A small laser scanner looks ahead just over the front bumper, and its tilt must be set when the vehicle is calibrated. You design the fixed half of its mount.

Datum is the flat top of a steel bridge, 3 thick and 58 long in the driving direction, which your part joins for good. The moving half is a seat 64 wide outside. It tilts about a crosswise axis 32 above the datum. Each side has two M5 threads: one on that axis, one 18 from it, pointing down when the scanner is level. Normal tilt is 7° forward; allow at least 15° more and less. The seat swings down to 5 above the datum.

Stones and hands may push it sideways with 100 N at the axis. Road spray. 100 a year, one per vehicle.

The seat needs support on both sides, so the part is a U folded from one piece of 2 mm S235: 64.6 inside, 50 long and 44 high. It fits on the 58 mm bridge with room for a weld. An inside of 64 mm would leave the 64 mm seat no play: the seat is powder coated too, and 0.08 mm on each of the four meeting faces would make them overlap by 0.3 mm. At 64.6 mm the coated seat has 0.3 mm of play, and the screws draw cheeks and seat together.

Each cheek has a 5.5 mm hole on the tilt axis and a curved slot of the same width, 18 mm from it. The slot lets the second screw travel 40°: from 15° backward to 25° forward, or 22° and 18° either side of normal. Tightening the M5 screws locks the setting, so no further adjuster is needed.

A sideways 100 N, shared by two cheeks, bends each with 1.6 N m on 33 mm³, or 48 MPa. The upper corners have 8 mm radii. The part is tumbled before welding, since hands work close to its edges, and powder coated with the bridge.

CAD program (build123d, mm):

```python
"""Scanner fork. The scanner tilts about the upper holes; the lower slots let it be set."""

from build123d import *

RAIL_Z = 168
BAR_D = 25
BAR_Z = RAIL_Z + 12.5
SCANNER_PIVOT_Z = 238
SCANNER_W = 60
PLATE_T = 3
PLATE_RISE = 10
FORK_T = 2
FORK_W = 50
FORK_PLAY = 0.6  # room for the coat on four faces; the screws draw cheeks and seat together
TILT_SCREW = 18
Z = Vector(0, 0, 1)
CUT = Mode.SUBTRACT
ALONG_X = Plane.YZ


def bent(plane, points, thickness, radius):
    """Section of a bent sheet. The points are the sharp corners of one face; the metal lies to their left. radius: one for all bends, or a list."""
    runs = [(Vector(b) - Vector(a)).normalized() for a, b in zip(points, points[1:])]
    lefts = [Z.cross(run) for run in runs]
    shifts = [lefts[0], *((a + b) / (1 + a.dot(b)) for a, b in zip(lefts, lefts[1:])), lefts[-1]]
    other = [Vector(p) + shift * thickness for p, shift in zip(points, shifts)]
    turns_left = [a.cross(b).Z > 0 for a, b in zip(runs, runs[1:])]
    with BuildSketch(plane) as section:
        Polygon(*points, *other[::-1], align=None)
        for near, far, left, inner in zip(points[1:], other[1:], turns_left, radius if isinstance(radius, list) else [radius] * len(points)):
            fillet(section.vertices().sort_by_distance((*near, 0))[0], inner + thickness * left)
            fillet(section.vertices().sort_by_distance(far)[0], inner + thickness * (not left))
    return section.sketch


def channel(plane, width, depth, thickness, radius):
    """A U that stands on its back, by its outside sizes."""
    return bent(plane, [(-width / 2, depth), (-width / 2, 0), (width / 2, 0), (width / 2, depth)], thickness, radius)


BAR_TOP = BAR_Z + BAR_D / 2
FORK_Z = BAR_TOP + PLATE_RISE + PLATE_T
SEAT_HALF = SCANNER_W / 2 + 2

pivot = SCANNER_PIVOT_Z - FORK_Z
with BuildPart() as part:
    extrude(channel(Plane.XZ, 2 * (SEAT_HALF + FORK_T) + FORK_PLAY, pivot + 12, FORK_T, FORK_T), FORK_W / 2, both=True)
    fillet(part.edges().filter_by(Axis.X).group_by(Axis.Z)[-1], 8)
    with BuildSketch(ALONG_X.shift_origin((0, 0, pivot))):
        Circle(2.75)
        SlotArc(Edge.make_circle(TILT_SCREW, start_angle=-105, end_angle=-65), 5.5)
    extrude(amount=SCANNER_W, both=True, mode=CUT)

result = part.part
```
